- Job: a single-use black plate of 384 wells for protein fluorescence assays, read from above; little protein may cling to it.
- Datum: centre of the resting face. Footprint 127.76 x 85.48 mm, corners R1.6 to 4.8 mm; top at 14.35 mm.
- Wells: 24 x 16 at 4.5 mm pitch, A1 at (-51.75, 33.75); at least 120 µl each, flat lands at least 0.75 mm wide for film.
- Stacker fingers: ledge at 2.41 mm, at least 1.27 mm wide, one interruption a long side.
- Lids: body within 122.5 to 124.5 x 80.5 to 82.3 mm. The plate also stacks on any such top, over 0.1 mm film.
- Gripper: 20 N on the middle 20 mm of the long sides, faces at least 5 mm high.
- Spinning: 2,000 g on a flat carrier, 90 µl a well.
- Key the corner at (-X, -Y).
- Aqueous buffers, -20 to 60 °C; up to 80 g.
- 500,000 a year.

Spinning and stacking shape this plate more than the wells do. The body must fit under a lid, yet the underside must take a top as large as 124.5 x 82.3 mm, so the wall stands inside a 1.4 mm foot. Sixty ribs, with roots of mostly R1.2 mm, carry the well block to that wall, and widen the seat for small tops.

Square wells, 3.65 mm at the mouth and 11.45 mm deep, hold 134 µl and leave 0.85 mm lands. The border is hollow, which keeps the mass at 69 g and the walls even. Flange sections 6.1 mm high meet the gripper, and an 8 mm chamfer keys the corner.

It is injection moulded in medical polystyrene, which shrinks little, with carbon black and a low-binding surfactant in the resin. The outside and the hollow narrow upward and the wells narrow downward, so a two-part mould is enough. The gate's mark hides in a dimple under the middle crossing of the walls. Strength when spun and protein binding are still to be tested.

The part in CadQuery (millimetres):

```python
"""Plate."""

from math import radians, sqrt, tan
import cadquery as cq

LENGTH, WIDTH, HEIGHT = 127.76, 85.48, 14.35
FLANGE_H, FLANGE_R = 2.41, 3.2
LEDGE = 2.2  # from the footprint in to the rim
TOP_L, TOP_W, TOP_R = LENGTH - 2 * LEDGE, WIDTH - 2 * LEDGE, 1
GRIP_L, GRIP_H, GRIP_R = 24, 6.1, 0.8
CHAMFER, SHELF_H = 8, 6.1  # corner key at well P1, and the shelf that it ends on
DECK_SINK = 0.5  # border between the rim and the well field
RIM, RIM_R = 1.2, 0.5  # its round edge leads a lid or the next plate on
EDGE_R = 0.3
NECK_R = 0.4  # root of the flange at the wall
DRAFT = 1
BODY_DRAFT = 2  # brings the wall out toward the foot that carries it
FLARE = HEIGHT * tan(radians(BODY_DRAFT))  # of the wall, from the rim down to the bench
WALL, SKIRT = 1.2, 1.5  # deck and raised flange; outer wall at its foot
COLUMNS, ROWS, PITCH = 24, 16, 4.5
MOUTH, WELL_R = 3.65, 0.5
WELL_DEPTH, WELL_DRAFT, FLOOR = 11.45, 1, 1.4  # 134 microlitres to the brim
FIELD_L = (COLUMNS - 1) * PITCH + MOUTH + 2 * WALL
FIELD_W = (ROWS - 1) * PITCH + MOUTH + 2 * WALL
FIELD_R = 1.2
FOOT = 1.4  # leaves a stacking recess for the largest SBS top, 124.5 x 82.3
RECESS_H, RECESS_LEAD, SEAT_R = 1.1, 5, 0.25
RAMP_START, RAMP_END = 1.4, 0.05  # from the well block: the ribs rise from the stacking seat to its underside
RIB, RIB_R, RIB_DRAFT = 0.9, 1.2, 0.5  # ribs with round roots carry the filled well block in a centrifuge
RIBS_LONG, RIBS_SHORT = COLUMNS - 1, ROWS // 2 - 1  # at each wall between wells, and at every second one
INSIDE_R = 0.6
DIMPLE_D, DIMPLE_H, DIMPLE_DRAFT = 4, 0.2, 60  # sinks the gate's mark under the middle crossing of walls
FLOOR_Z = HEIGHT - WELL_DEPTH - FLOOR
DECK_Z = HEIGHT - DECK_SINK


def rounded_rect(length, width, radius):
    """A rectangle with round corners."""
    return cq.Sketch().rect(length, width).vertices().fillet(radius)


def body_outline(inset, radius, keyed=True):
    """The body's outline, inset from the rim's edge, with or without the chamfer."""
    outline = cq.Sketch().rect(TOP_L - 2 * inset, TOP_W - 2 * inset)
    if keyed:
        outline = outline.vertices("<X and <Y").chamfer(CHAMFER - inset * (2 - sqrt(2))).reset()
    return outline.vertices().fillet(radius)


def well():
    """One tapered square well with a flat floor; its round corners keep liquid from wicking up."""
    return (
        cq.Workplane("XY", origin=(0, 0, HEIGHT))
        .rect(MOUTH, MOUTH)
        .extrude(-WELL_DEPTH, taper=WELL_DRAFT)
        .edges("not #Z")
        .fillet(WELL_R)
        .val()
    )


def pocket_outline(corners):
    """A pocket's outline. Corners (x, y, radius) run counterclockwise; an inward one has a negative radius."""
    points = [cq.Vector(x, y, 0) for x, y, _ in corners]
    normals = [
        (end - start).normalized().cross(cq.Vector(0, 0, 1))
        for start, end in zip(points[-1:] + points[:-1], points)
    ]
    arcs = []
    for point, corner, a, b in zip(points, corners, normals, normals[1:] + normals[:1]):
        radius = corner[2]
        centre = point - (a + b) * (radius / (1 + a.dot(b)))
        arcs.append([centre + n * radius for n in (a, (a + b).normalized(), b)])
    edges = []
    for previous, arc in zip(arcs[-1:] + arcs[:-1], arcs):
        edges += [cq.Edge.makeLine(previous[2], arc[0]), cq.Edge.makeThreePointArc(*arc)]
    return cq.Wire.assembleEdges(edges)


def pocket(corners, top):
    """A pocket from the bench up, which narrows toward its top."""
    return (
        cq.Workplane("XY")
        .newObject([pocket_outline(corners)])
        .toPending()
        .extrude(top, taper=RIB_DRAFT)
    )


def pockets():
    """The channel round the well block, parted by the ribs; low down it runs under the shelf and the raised flange."""
    inset = SKIRT - FLARE
    wall_x, wall_y = TOP_L / 2 - inset, TOP_W / 2 - inset
    field_x, field_y = FIELD_L / 2, FIELD_W / 2
    grip_x, grip_y = GRIP_L / 2 - WALL, WIDTH / 2 - WALL
    key = CHAMFER - inset * (2 - sqrt(2))

    # One quarter of the ring: each pocket's corners high up and low down
    quarter = []
    for i in range(RIBS_LONG // 2):
        left = i * PITCH + RIB / 2
        right = left + PITCH - RIB
        inner = [(left, field_y, RIB_R), (right, field_y, RIB_R)]
        high = inner + [(right, wall_y, RIB_R), (left, wall_y, RIB_R)]
        low = high
        if right < grip_x:
            low = inner + [(right, grip_y, INSIDE_R), (left, grip_y, INSIDE_R)]
        elif left < grip_x:
            low = inner + [
                (right, wall_y, RIB_R),
                (grip_x, wall_y, -INSIDE_R),
                (grip_x, grip_y, INSIDE_R),
                (left, grip_y, INSIDE_R),
            ]
        quarter.append((high, low))
    for i in range(RIBS_SHORT // 2):
        front = i * 2 * PITCH + RIB / 2
        back = front + 2 * PITCH - RIB
        side = [(field_x, front, RIB_R), (wall_x, front, RIB_R), (wall_x, back, RIB_R), (field_x, back, RIB_R)]
        quarter.append((side, side))

    # Pockets round the corners of the well block
    last_x = RIBS_LONG // 2 * PITCH + RIB / 2
    last_y = RIBS_SHORT // 2 * 2 * PITCH + RIB / 2
    bend = [
        (last_x, field_y, RIB_R),
        (field_x, field_y, -FIELD_R),
        (field_x, last_y, RIB_R),
        (wall_x, last_y, RIB_R),
    ]
    end = [(last_x, wall_y, RIB_R)]
    corner = bend + [(wall_x, wall_y, INSIDE_R)] + end
    keyed = bend + [(wall_x, wall_y - key, INSIDE_R), (wall_x - key, wall_y, INSIDE_R)] + end

    rooms = []
    for sx, sy in ((1, 1), (-1, 1), (-1, -1), (1, -1)):
        at_key = sx < 0 and sy < 0
        for high, low in quarter + [(keyed if at_key else corner, corner)]:
            high_corners = [(sx * x, sy * y, r) for x, y, r in high][:: sx * sy]
            room = pocket(high_corners, DECK_Z - WALL).faces(">Z").edges().fillet(EDGE_R)
            if low != high:
                low_corners = [(sx * x, sy * y, r) for x, y, r in low][:: sx * sy]
                room = room.union(pocket(low_corners, GRIP_H - WALL))
            rooms.append(room.val())
    return rooms


def hollow():
    """The room under the plate, which leaves the wall, the well block and the ribs."""
    # Stacking recess
    recess = (
        cq.Workplane("XY")
        .placeSketch(rounded_rect(LENGTH - 2 * FOOT, WIDTH - 2 * FOOT, TOP_R))
        .extrude(RECESS_H, taper=RECESS_LEAD)
        .faces(">Z")
        .edges()
        .fillet(SEAT_R)
    )
    # Relief under the well block, which clears a film on the plate below
    relief = (
        cq.Workplane("XY", origin=(0, 0, RECESS_H))
        .rect(FIELD_L + 2 * RAMP_START, FIELD_W + 2 * RAMP_START)
        .workplane(offset=FLOOR_Z - RECESS_H)
        .rect(FIELD_L + 2 * RAMP_END, FIELD_W + 2 * RAMP_END)
        .loft(ruled=True)
    )
    # Dimple for the gate
    dimple = (
        cq.Workplane("XY", origin=(0, 0, FLOOR_Z))
        .circle(DIMPLE_D / 2)
        .extrude(DIMPLE_H, taper=DIMPLE_DRAFT)
    )
    # Pockets between the ribs
    ring = cq.Workplane("XY").newObject(pockets())
    return recess.union(relief).union(dimple).union(ring, clean=False)


# Flange and its raised sections
flange = cq.Workplane("XY").placeSketch(rounded_rect(LENGTH, WIDTH, FLANGE_R)).extrude(FLANGE_H, taper=DRAFT)
grip = (
    cq.Workplane("XY")
    .rect(GRIP_L, WIDTH)
    .extrude(GRIP_H, taper=DRAFT)
    .edges("|Y and >Z")
    .fillet(GRIP_R)
)
# Body, which an SBS lid goes over, and the shelf under its chamfer
body = cq.Workplane("XY").placeSketch(body_outline(-FLARE, TOP_R + FLARE)).extrude(HEIGHT, taper=BODY_DRAFT)
shelf = (
    cq.Workplane("XY")
    .placeSketch(body_outline(-FLARE, TOP_R + FLARE, keyed=False))
    .extrude(SHELF_H, taper=BODY_DRAFT)
)
plate = flange.union(grip).union(body).union(shelf)

# Rounded outer edge of the rim; root and top edge of the flange
plate = plate.faces(">Z").edges().fillet(RIM_R)
root = cq.selectors.BoxSelector(
    (-TOP_L / 2 - FLARE, -WIDTH / 2 + EDGE_R, FLANGE_H - EDGE_R),
    (TOP_L / 2 + FLARE, WIDTH / 2 - EDGE_R, FLANGE_H + EDGE_R),
)
plate = plate.edges(root).fillet(NECK_R)
above = cq.selectors.BoxSelector((-LENGTH, -WIDTH, FLANGE_H - EDGE_R), (LENGTH, WIDTH, HEIGHT))
plate = plate.faces("<Y or >Y").edges(above).fillet(EDGE_R)

# Sunken deck inside the rim
deck = (
    cq.Workplane("XY", origin=(0, 0, HEIGHT))
    .placeSketch(body_outline(RIM, INSIDE_R))
    .extrude(-DECK_SINK, taper=DRAFT)
)
# Well field, level with the rim: the face that a film seals on
field = (
    cq.Workplane("XY", origin=(0, 0, DECK_Z))
    .placeSketch(rounded_rect(FIELD_L, FIELD_W, FIELD_R))
    .extrude(DECK_SINK, taper=DRAFT)
)
plate = plate.cut(deck).union(field).cut(hollow(), clean=False)

# Wells
one_well = well()
wells = cq.Workplane("XY").rarray(PITCH, PITCH, COLUMNS, ROWS).eachpoint(lambda loc: one_well.moved(loc))

result = plate.cut(cq.Compound.makeCompound(wells.vals()), clean=False)
```
